- Carries a removable food tray while it is stepped under an outlet, and keeps it in register.
- Datum: the tray's centre, on the face it rests on; y points rearward.
- Tray: 346 (x) by 310 (y) by 12.5 mm. It is set down and lifted by hand, and may shift about 1 mm each way.
- Support below: an arm with two flat brims, 52 to 68 mm either side of the centre, from y = -88 to 162. They are welded to the part.
- A handrail hangs under the front on M4 threads at x = ±166, y = -146, and rises before it to 9.5 mm above the datum.
- Load 20 N, spread; acceleration up to 1 m/s².
- Room: 192 mm either side; a fixed edge passes 39.5 mm above the datum.
- Sticky rice, daily wiping.
- One per machine, 300 a year.

A moving tray holder should be light and easy to wipe, so it is one blank of 1.5 mm 304, laser cut, bent and polished.

Eight tabs stand round the floor, two on each side, with 2.5 mm between their faces and the tray. All reach above its 12.5 mm edge. The front pair on the sides flares outward by 6 mm to lead the tray in. Fingers reach the tray through gaps of 100 mm at each side. The front has a gap of 144 mm, but there the handrail leaves only the top 3 mm of the tray's edge free.

The 2.5 mm follows from the tabs' bends, which have an inside radius of 1.5 mm. With the tabs 1 mm from the tray, the bends would begin 0.5 mm inside the edge of a centred tray, so its square foot would ride on them and have no free play. At 2.5 mm it lies flat, with 1 mm to the bends on each side, and the front tabs clear the handrail by 1 mm. The top corners of all eight tabs are rounded by 6 mm: square ones would be sharp corners of 1.5 mm sheet, where hands lift the tray and wipe.

The floor overhangs the arm's brims by 105.5 mm, and the tray lies on 105 mm of that. That strip carries 20 × 105/346 = 6.1 N at a 52.5 mm lever, so 319 N mm. Over a section of 311 × 1.5²/6 = 117 mm³ the stress is 2.7 MPa; thicker sheet would only add moving mass.

Two holes near the front corners take pressed-in M4 studs for the handrail.

The part in build123d (millimetres):

```python
"""Carrier. The origin is the machine's; the tray's centre, on the face it rests on, lies at (0, -97, 77.5)."""

from build123d import *

THIN = 1.5
RELIEF = 0.5  # a flange ends this far past the bend beside it
SEAM = 0.2
TRAY = (346, 310)
TRAY_Y = -97
CARRIER_Z, CARRIER_PLAY = 76, 1
FRONT_SIDE_TAB, REAR_SIDE_TAB, SIDE_TAB_Z, SIDE_TAB_FLARE = (-236, -140), (-40, 52), (90, 96), (6, 8)
FRONT_TAB, REAR_TAB, FRONT_TAB_Z, REAR_TAB_Z = (72, 162), (103, 168), 92, 97
CARRIER_STUDS = [(-166, -243), (166, -243)]
CUT = Mode.SUBTRACT


def across(axis, at):
    """The sketch plane square to an axis; its coordinates are the other two, in the order x, y, z."""
    return {"X": Plane.YZ.offset(at), "Y": Plane.XZ.offset(-at), "Z": Plane.XY.offset(at)}[axis]


def prism(sketch, axis, start, end):
    with BuildPart() as body:
        with BuildSketch(across(axis, start)):
            add(sketch)
        extrude(amount=(end - start) * (-1 if axis == "Y" else 1))
    return body.part


def outline(points):
    """A polygon; a point's third number is the radius of that corner."""
    with BuildSketch() as sketch:
        with BuildLine():
            Polyline(*[p[:2] for p in points], close=True)
        make_face()
        for p in points:
            if len(p) > 2:
                fillet(sketch.vertices().sort_by_distance((*p[:2], 0))[0], p[2])
    return sketch.sketch


def folded(axis, span, path, thickness, radius=None):
    """Sheet bent along an axis. The path is one of its faces, with sharp corners; the metal lies left of it."""
    radius = radius or thickness
    face = [Vector(*p) for p in path]
    ways = [(b - a).normalized() for a, b in zip(face, face[1:])]
    lefts = [Vector(-w.Y, w.X) for w in ways]
    near, far = [tuple(path[0])], [tuple(face[0] + lefts[0] * thickness)[:2]]
    for k in range(1, len(face) - 1):
        inward = ways[k - 1].cross(ways[k]).Z > 0
        mitre = (lefts[k - 1] + lefts[k]) * (thickness / (1 + lefts[k - 1].dot(lefts[k])))
        near.append((*path[k], radius + thickness * inward))
        far.append((*tuple(face[k] + mitre)[:2], radius + thickness * (not inward)))
    return prism(outline([*near, tuple(path[-1]), tuple(face[-1] + lefts[-1] * thickness)[:2], *far[::-1]]), axis, *sorted(span))


def block(x, y, z, mode=Mode.ADD):
    with Locations((sum(x) / 2, sum(y) / 2, sum(z) / 2)):
        Box(abs(x[1] - x[0]), abs(y[1] - y[0]), abs(z[1] - z[0]), mode=mode)


def pins(axis, span, spots, d, mode=Mode.ADD):
    with Locations(across(axis, sum(span) / 2)):
        with Locations(*spots):
            Cylinder(d / 2, abs(span[1] - span[0]), mode=mode)


def holes(axis, span, spots, d):
    pins(axis, span, spots, d, CUT)


def both(half):
    return -half, half


def bend_end(thickness):
    return 2 * thickness + RELIEF


# The tray's foot has its play up to the bends, whose inside radius is one thickness
x, depth = (size / 2 + CARRIER_PLAY + 2 * THIN for size in TRAY)
front, rear, knee = TRAY_Y - depth, TRAY_Y + depth, SIDE_TAB_Z[0]
flare = x + SIDE_TAB_FLARE[0], knee + SIDE_TAB_FLARE[1]
with BuildPart() as carrier:
    block(both(x - bend_end(THIN)), (front + bend_end(THIN), rear - bend_end(THIN)), (CARRIER_Z, CARRIER_Z + THIN))
    add(folded("Y", FRONT_SIDE_TAB, [(-flare[0], flare[1]), (-x, knee), (-x, CARRIER_Z), (x, CARRIER_Z), (x, knee), flare], THIN))
    add(folded("Y", REAR_SIDE_TAB, [(-x, SIDE_TAB_Z[1]), (-x, CARRIER_Z), (x, CARRIER_Z), (x, SIDE_TAB_Z[1])], THIN))
    for side in (-1, 1):
        add(folded("X", [side * v for v in FRONT_TAB], [(front, FRONT_TAB_Z), (front, CARRIER_Z), (TRAY_Y, CARRIER_Z)], THIN))
        add(folded("X", [side * v for v in REAR_TAB], [(TRAY_Y, CARRIER_Z), (rear, CARRIER_Z), (rear, REAR_TAB_Z)], THIN))
    fillet(carrier.edges().filter_by(lambda e: e.length < 2 * THIN and e.center().Z > FRONT_TAB_Z - SEAM), 6)  # the top corners of all eight tabs
    holes("Z", (CARRIER_Z, CARRIER_Z + THIN), CARRIER_STUDS, 4)

result = carrier.part
```
